- Red crest and tail of a two-wheeled toy robot. The body leans back onto the tail under power, and somersaults end on it.
- Datum: the seam on the rear deck's centreline; y back along the deck, z square to it; mm.
- Rear deck: flat at z 0, then rounded down into a barrel 88 across.
- Front shell: its deck tilts 8.6° to the rear one; under the crest it is cut away, to the crest's outline, from the seam to 18 ahead; from 18 ahead of the seam there is a bed 3 below that deck.
- Fixing points shared with a clamp under the deck: y 6 and 17, on the centreline.
- Wear shoe (the program's skid): encloses the tail's end from y 57 to 72, 10.9 wide inside, floor at z −20. Its screw comes up through the floor at y 64; a key 1.4 high on the floor enters the tail's hollow, from y 59.35 back. At the tail's tip it leaves 0.6 for a gate's stub.
- All but the tail turns inside the 110 wheels (axle y 10.2, z −36.5).
- Loads: a child's pull of 70 N upward at y 69; about 220 N down on the tail's roof (estimate).
- 300,000 a year, coloured without paint.

Crest and tail are one ABS moulding, so that a blow on the tail runs straight into the crest's back. Between them the roof sweeps up with a 40 mm radius; a sharp corner there would be a notch just where the tail bends.

The crest is hollow with 1.8 mm walls and stands about 11 mm above the deck. Its nose stays about 52 mm from the axle, inside the wheels' 55. The tail is 10.8 wide with 1.6 walls, which slides into the shoe. A bulkhead inside gives the shoe something to bear on besides the tip.

Two screws come up through the deck at y 6 and 17. From the nearer one, a pull at y 69 has a lever of 52 mm. A third screw, lying along the deck, holds the tail's root where it meets the body near y 49, and cuts that to 20 mm. Its hole needs a slide in the mould.

The gate sits at the tail's tip, where the shoe covers it. Both loads are to be tested.

CAD program (build123d, mm):

```python
"""Crest and tail, built on the brief's datum. SEAM_Y, DECK_Z, NOSE_Z and CREST_LINE are measured from the axle, with the rear deck falling 8 degrees backward; DECK converts them."""

from functools import cache
from math import cos, hypot, radians, sin, tan
from build123d import *

THIN = 1.6
DRAFT = 0.6
CORNER_R = 0.8
BIG, SMALL = 2.6, 2.2  # thread-forming screws
PILOT = {BIG: 2.15, SMALL: 1.85}  # at the mouth
BOSS = {BIG: 5, SMALL: 4.4}
BODY_R = 44
SEAM_Y, DECK_Z, DECK_FALL, DECK_BLEND = -5, 37.6, 8, 10
BELLY = 0.4  # flat along the bottom seam
CREST_LINE = [(-32, 43), (-25.3, 45.1), (-9, 47.6), (5, 47.2), (17.5, 43.1), (27.5, 37), (37, 27.4), (43, 16.4), (45.9, 3)]  # y, z from the axle
CREST_PLAN = [(11, -24.6), (14.2, 12), (11, 58)]  # half widths at the foot
CREST_FOOT, CREST_LEAN, CREST_EDGE, CREST_WALL, NOSE_Z = -20, 5, 1.5, 1.8, 34.4
CREST_TIPS, CREST_SWEEP, CREST_GROOVE, CREST_SEAM = (-21.5, -5.5, 10.5), 13, 0.45, 3
CREST_SCREWS = (6, 17)
TAIL_SCREW_Z, TAIL_SEAT_Y, TAIL_ROOT_Y = -15.5, 44.7, (49.8, 58.5)  # a screw from inside holds the tail's root
TAIL_W, TAIL_Y = 10, (34, 72)
TAIL_ROOF = [(32, 3.6), (54, -9, 40), (73, -14)]  # y, z, blend: it sweeps up into the back, and carries a blow on the tail without a notch
SKID_SCREW_Y = 64
SKID_KEY_H = 1.4
CUT = Mode.SUBTRACT
KEEP = Mode.INTERSECT
PLAN, FRONT, SIDE = Plane.XY, Plane.XZ, Plane.YZ  # FRONT's normal points forward, to -y
DECK = Plane(Pos(0, SEAM_Y, DECK_Z) * Rot(-DECK_FALL, 0, 0))
DECK_SIDE = Plane(DECK.location.inverse() * SIDE.location)
SLOPE = tan(radians(DRAFT))


def upward(face):
    return face if face.normal_at().Z > 0 else -face


def outline(corners):
    """A face through corners (x, y) or (x, y, radius)."""
    face = Face(Wire.make_polygon([c[:2] for c in corners]))
    for c in corners:
        if len(c) > 2:
            face = face.fillet_2d(c[2], [face.vertices().sort_by_distance((*c[:2], 0))[0]])
    return upward(face)


def flipped(corners, side=-1):
    return [(side * c[0], *c[1:]) for c in corners]


def both(half):
    """The corners of a right half and of its mirror image."""
    return [*half, *flipped([c for c in half if c[0]])[::-1]]


def oblong(x0, x1, y0, y1, r=0):
    return outline([(x, y, r) if r else (x, y) for x, y in ((x0, y0), (x1, y0), (x1, y1), (x0, y1))])


def polar(r, angle):
    return r * cos(radians(angle)), r * sin(radians(angle))


def stood(solid, plane, start, end, at=(0, 0)):
    return (solid if (end > start) == (solid.center().Z > 0) else solid.mirror(PLAN)).moved(plane.location * Pos(*at, start))


def prism(plane, face, start, end, draft=0):
    """The face, extruded along the plane's normal from start to end and narrowing by draft."""
    way = Vector(0, 0, abs(end - start))
    return stood(Solid.extrude_taper(face, way, draft) if draft else Solid.extrude(face, way), plane, start, end)


def post(plane, at, d, start, end, draft=0):
    """A boss or hole of diameter d at start, narrowing by draft toward end (widening, if negative)."""
    h = abs(end - start)
    solid = Solid.make_cone(d / 2, d / 2 - h * tan(radians(draft)), h) if draft else Solid.make_cylinder(d / 2, h)
    return stood(solid, plane, start, end, at)


def pilot(plane, at, screw, start, end):
    """The pilot hole of a thread-forming screw, with its lead-in."""
    lead = 0.4 if end > start else -0.4
    return post(plane, at, PILOT[screw], start, end, DRAFT).fuse(post(plane, at, PILOT[screw] + 0.6, start, start + lead, 45))


@cache
def barrel_section(inset=0):
    """The barrel seen along the axle: a circle under a deck that falls both ways from the seam."""
    r, top, far = BODY_R - inset, DECK_Z - inset, 50
    with BuildSketch() as section:
        Circle(r)
        add(outline([(SEAM_Y - far, top - far * SLOPE), (SEAM_Y, top), (SEAM_Y + far + 5, top - (far + 5) * tan(radians(DECK_FALL))),
                     (SEAM_Y + far + 5, BELLY - r + (far + 5) * SLOPE), (SEAM_Y, BELLY - r), (SEAM_Y - far, BELLY - r + far * SLOPE)]), mode=KEEP)
        fillet(section.vertices().sort_by_distance((r * 0.66, r * 0.74, 0))[0], DECK_BLEND - inset)
    return upward(section.face())


def crest_sides(inset=0):
    (x0, y0), (x1, y1), (x2, y2) = [(x - inset, y) for x, y in CREST_PLAN]
    with BuildSketch() as plan:
        with BuildLine():
            flank = ThreePointArc((x0, y0 - 5), (x1, y1), (x2, y2))
            Polyline(flank @ 1, (-x2, y2))
            ThreePointArc((-x2, y2), (-x1, y1), (-x0, y0 - 5))
            Polyline((-x0, y0 - 5), flank @ 0)
        make_face()
    return prism(PLAN, upward(plan.face()), CREST_FOOT, 14, CREST_LEAN)


@cache
def crest_shape(inset=0):
    line = [(y * (1 - inset / hypot(y, z)), z * (1 - inset / hypot(y, z))) for y, z in CREST_LINE]
    with BuildSketch() as section:
        with BuildLine():
            Spline(*line)
            Polyline(line[-1], (line[0][0], line[-1][1]), line[0])
        make_face()
    with BuildPart() as shape:
        add(prism(DECK_SIDE, upward(section.face()), -20, 20))
        add(crest_sides(inset), mode=KEEP)
        split(bisect_by=Plane((0, CREST_PLAN[0][1] + inset, CREST_FOOT), z_dir=(0, *polar(1, -2))), keep=Keep.TOP)
        if inset < CREST_EDGE:
            fillet([e for e in shape.edges() if e.center().Z > CREST_FOOT + 1 and e.length > 5], CREST_EDGE - inset)
    return shape.part


@cache
def crest_bed():
    """What the crest lies on: the bed in the front shell, the rear deck and the back."""
    nose = outline([(-45, NOSE_Z + 0.2), (SEAM_Y - 3, NOSE_Z + 0.2), (SEAM_Y, DECK_Z), (SEAM_Y, -10), (-45, -10)])
    back = (barrel_section() & oblong(SEAM_Y, 50, -10, 50)).faces()[0]
    return prism(DECK_SIDE, nose, -40, 40).fuse(prism(DECK_SIDE, upward(back), -40, 40)).clean()


def under_tail_roof(inset=0):
    section = outline([(TAIL_ROOF[0][0], CREST_FOOT - 5), *TAIL_ROOF, (TAIL_ROOF[-1][0], CREST_FOOT - 5)])
    return prism(SIDE, upward(Face(section.outer_wire().offset_2d(-inset))) if inset else section, -10, 10)


def tail_shape(inset=0):
    (y0, y1), half = TAIL_Y, TAIL_W / 2 + 0.4 - inset
    plan = outline(both([(half, y0 + 2 * inset), (half, y1 - inset, half - 1)]))
    return prism(PLAN, plan, CREST_FOOT, TAIL_ROOF[0][1], 2) & under_tail_roof(inset)


@cache
def crest_rooms():
    root = prism(PLAN, oblong(-10, 10, 30, TAIL_ROOT_Y[1] - 0.2), TAIL_SCREW_Z - 2.7, 0, -DRAFT)
    bulkhead = prism(PLAN, oblong(-10, 10, SKID_KEY_Y - THIN, SKID_KEY_Y), CREST_FOOT, 0, -DRAFT)  # the skid's key bears on it
    spine = prism(PLAN, oblong(-0.55, 0.55, SKID_KEY_Y - 1, TAIL_Y[1]), SKID_JOINT_Z + 0.2, 0, -DRAFT)  # ties the skid's boss to root and tip
    with BuildPart() as hollow:
        add(crest_shape(CREST_WALL))
        add(prism(PLAN, oblong(-20, 20, -30, 36), CREST_FOOT, 20), mode=KEEP)
        fillet([e for e in hollow.edges() if e.center().Z > CREST_FOOT + 1], CORNER_R)
        add([post(PLAN, (0, y), BOSS[BIG], 0, 12, -DRAFT) for y in CREST_SCREWS], mode=CUT)
        fillet([e for e in hollow.edges() if e.is_closed and e.center().Z > 1], CORNER_R)
    return [hollow.part, *(tail_shape(THIN) - [root, bulkhead, spine]).solids()]


def crest_pilots():
    return [pilot(PLAN, (0, y), BIG, 0, 7.4) for y in CREST_SCREWS]


def skid_pilot():
    return pilot(PLAN, (0, SKID_SCREW_Y), SMALL, SKID_JOINT_Z, SKID_JOINT_Z + 5.7)


@cache
def tail_root_holes():
    """The pilot hole of the tail's screw, and the pocket over it."""
    (mouth, end), at = TAIL_ROOT_Y, (0, TAIL_SCREW_Z)
    pocket = prism(FRONT, oblong(-3.3, 3.3, TAIL_SCREW_Z + 2, 0), -TAIL_Y[0], -end, 1) & under_tail_roof(THIN)
    return [pocket, post(FRONT, at, PILOT[BIG] + 0.6, -mouth, -TAIL_SEAT_Y, -DRAFT).fuse(pilot(FRONT, at, BIG, -mouth, -end))]


SKID_JOINT_Z = CREST_FOOT + SKID_KEY_H
SKID_KEY_Y = TAIL_ROOT_Y[1] + 0.8

vee = lambda y, w: outline([(0, y), (15, y + CREST_SWEEP * 1.35), (15, y + CREST_SWEEP * 1.35 + w), (0, y + w), (-15, y + CREST_SWEEP * 1.35 + w), (-15, y + CREST_SWEEP * 1.35)])
grooves = [prism(PLAN, vee(y, 1.9), 13, -5, DRAFT) for y in CREST_TIPS]
seam = prism(PLAN, oblong(-15, 15, CREST_SEAM - 0.3, CREST_SEAM + 0.3), 13, -2, DRAFT)
with BuildPart() as crest:
    add(crest_shape())
    add([groove - crest_shape(CREST_GROOVE) for groove in grooves], mode=CUT)
    add(seam - crest_shape(CREST_GROOVE / 3), mode=CUT)
    add(tail_shape())
    add([*crest_rooms(), *tail_root_holes()], mode=CUT)
    add(crest_pilots(), mode=CUT)
    add(post(PLAN, (0, SKID_SCREW_Y), BOSS[SMALL], SKID_JOINT_Z, 0, -DRAFT) & tail_shape(1))
    add(skid_pilot(), mode=CUT)
    add(crest_bed(), mode=CUT)

result = crest.part
```
